The robot's shield has an axe blade on each side. This note covers the blade towards the robot's right. The shield is a shallow ABS cone, 92 mm across and 1.8 mm thick, whose middle stands 8 mm proud of its rim.

Measure from the shield's centre, to the right and up. Two 3.1 mm holes go through the disc at (24, 2) and (39, 12). A hub covers the middle out to 12 mm. A vertical spine runs above and below the hub, within 15 mm of the centre line. The blade should lie close on the cone, sweep out past the rim to look like an axe, and have no sharp edge. The complete shield may weigh only 30 g. There is no working load, just play. We need 50,000 a year.

The weight limit and the cone settle the shape: a thin ABS shell, 1.7 mm thick, that follows the disc's surface. It is sprayed silver to look like steel.

The outline is about 68 mm tall. It starts 15.5 mm from the centre, clear of the hub, and its curved edge reaches 57.5 mm, which is 11.5 mm past the rim. Beyond the rim the shell runs out flatter than the cone. The edge keeps the full 1.7 mm, so it is blunt. Its two tips are rounded to a radius of 1.5 mm. Without that, the lower one would be a point of about 27° that stands 10 mm past the rim and could hurt someone at play. The rounding shortens it by about 5 mm. The left blade's designer is asked for the same tips, so that the two still match.

Two 3 mm pegs go through the disc and end level with its back. They are cemented, and with two of them the blade can't turn. Two curved lines, two short radial ones and four rivet marks are sunk 0.3 mm into the face. All of this draws straight forward, so the mould needs no slides.

The part in FreeCAD (millimetres):

```python
"""Right blade, drawn as the left one and mirrored. The shield's axis is at x = z = 0. x points to the robot's left, so the
finished blade lies at negative x, and the brief's measures to the right are -x here. z points up, and the blade's face looks to -y."""

import FreeCAD as App
import Part
from FreeCAD import Vector
from math import cos, radians, sin, sqrt, tan

WALL = 1.8
DRAFT = 1
PEG = 3
ARC = -1  # marks a point that the outline runs through on an arc
SHIELD_R = 46
SHIELD_RIM = -39.5
SHIELD_CONE = 8
SHIELD_FLARE = 2
AXE_BLADE = [(17, -7), (40, -7), (43, -23, ARC), (39, -40), (57.5, -4, ARC), (42, 32), (15.5, 7.5)]
TIP_R = 1.5  # the corners at (39, -40) and (42, 32) stand out past the disc, and are rounded
BLADE_PEGS, BLADE_RIVETS = [(24, 2), (39, 12)], 19.5
BLADE_LINES = [(49.5, 0.5, -2, 28), (36.5, 0.5, 16, 18), (43, 5, 8, 0.6), (43, 5, 22, 0.6)]  # engraved: radius, half width, middle angle, half span
START, LENGTH = -34, 22  # every profile is drawn at y = START and runs forward from there
WAY = Vector(0, -1, 0)


def at(corner):
    return Vector(corner[0], START, corner[1])


def toward(start, end, distance):
    return start + (end - start).normalize() * distance


def polar(centre, radius, angle):
    return centre[0] + radius * cos(radians(angle)), centre[1] + radius * sin(radians(angle))


def sector(inner, outer, start, end):
    """The outline of a part of a ring about the origin, between two angles."""
    middle = (start + end) / 2
    return [
        polar((0, 0), outer, start), (*polar((0, 0), outer, middle), ARC), polar((0, 0), outer, end),
        polar((0, 0), inner, end), (*polar((0, 0), inner, middle), ARC), polar((0, 0), inner, start),
    ]


def slab(outline):
    """A straight prism: a profile that trims a drafted one, or a detail too low to need draft."""
    edges = []
    for k, corner in enumerate(outline):
        before, after = outline[k - 1], outline[(k + 1) % len(outline)]
        if len(corner) == 3:
            edges.append(Part.Arc(at(before), at(corner), at(after)).toShape())
        elif len(before) == 2:
            edges.append(Part.LineSegment(at(before), at(corner)).toShape())
    return Part.Face(Part.Wire(edges)).extrude(WAY * LENGTH)


def pin(spot, d):
    return Part.makeCylinder(d / 2, LENGTH, at(spot), WAY)


def outside(start, end):
    """All that lies to the right of a side of the outline, with the draft on its face."""
    along = (end - start).normalize()
    inward = along.cross(Vector(0, 1, 0))
    foot = start - along * 100
    top = foot + WAY * LENGTH + inward * (LENGTH * tan(radians(DRAFT)))
    profile = Part.makePolygon([foot, top, top - inward * 100, foot - inward * 100, foot])
    return Part.Face(profile).extrude(along * 250)


def dish(w, radius=80):
    """The solid cone whose face lies w in front of the disc's back; it runs out flatter beyond the disc."""
    points = [
        Vector(0, SHIELD_RIM - SHIELD_CONE - w, 0),
        Vector(-SHIELD_R, SHIELD_RIM - w, 0),
        Vector(-radius, SHIELD_RIM - w + SHIELD_FLARE, 0),
        Vector(-radius, -10, 0),
        Vector(0, -10, 0),
    ]
    return Part.Face(Part.makePolygon(points + points[:1])).revolve(Vector(0, 0, 0), Vector(0, 1, 0), 360)


def drafted_blade():
    """The blade's outline run forward, narrowing by the draft angle on its way."""
    heel, notch, hollow_mid, low, edge_mid, high, top = [at(corner) for corner in AXE_BLADE]
    hollow, edge = Part.Circle(notch, hollow_mid, low), Part.Circle(low, edge_mid, high)
    inset = LENGTH * tan(radians(DRAFT))
    body = Part.makeCone(edge.Radius, edge.Radius - inset, LENGTH, edge.Center, WAY)
    body = body.cut(outside(high, top)).cut(outside(top, heel))
    scoop = Part.makeCone(hollow.Radius, hollow.Radius + inset, LENGTH, hollow.Center, WAY)
    return body.cut(scoop.common(outside(heel, notch)))


def rounded_outline():
    """The blade's outline with its two tips rounded."""
    heel, notch, hollow_mid, low, edge_mid, high, top = [at(corner) for corner in AXE_BLADE]
    hollow, edge = Part.Circle(notch, hollow_mid, low), Part.Circle(low, edge_mid, high)
    reach = edge.Radius - TIP_R

    # lower tip, between the two arcs
    between = edge.Center - hollow.Center
    gap = between.Length
    between.normalize()
    r = hollow.Radius + TIP_R
    along = (r**2 - reach**2 + gap**2) / (2 * gap)
    low_centre = hollow.Center + between * along + Vector(0, 1, 0).cross(between) * sqrt(r**2 - along**2)

    # upper tip, between the cutting edge and the straight top
    side = (top - high).normalize()
    inward = side.cross(Vector(0, 1, 0))
    base = high + inward * TIP_R
    offset = edge.Center - base
    along = offset.dot(side)
    away = (offset - side * along).Length
    high_centre = base + side * (along - sqrt(reach**2 - away**2))

    low_start = toward(hollow.Center, low_centre, hollow.Radius)
    low_tip = toward(low_centre, low, TIP_R)
    low_end = toward(edge.Center, low_centre, edge.Radius)
    high_start = toward(edge.Center, high_centre, edge.Radius)
    high_tip = toward(high_centre, high, TIP_R)
    high_end = high_centre - inward * TIP_R
    return [
        *AXE_BLADE[:3],
        (low_start.x, low_start.z), (low_tip.x, low_tip.z, ARC), (low_end.x, low_end.z),
        AXE_BLADE[4],
        (high_start.x, high_start.z), (high_tip.x, high_tip.z, ARC), (high_end.x, high_end.z),
        AXE_BLADE[6],
    ]


def make_blade_left():
    shell = drafted_blade().common(dish(WALL + 1.7)).cut(dish(WALL))
    blade = shell.common(slab(rounded_outline()))  # the slab trims only the tips
    for spot in BLADE_PEGS:
        blade = blade.fuse(pin(spot, PEG).common(dish(WALL + 0.5)).cut(dish(0)))
    marks = [slab(sector(radius - half, radius + half, mid - span, mid + span)) for radius, half, mid, span in BLADE_LINES]
    marks += [pin((BLADE_RIVETS, z), 1.6) for z in (-4.5, -1.5, 1.5, 4.5)]
    for mark in marks:
        blade = blade.cut(mark.cut(dish(WALL + 1.4)))
    return blade


result = make_blade_left().mirror(Vector(0, 0, 0), Vector(1, 0, 0))
Part.show(result)
```
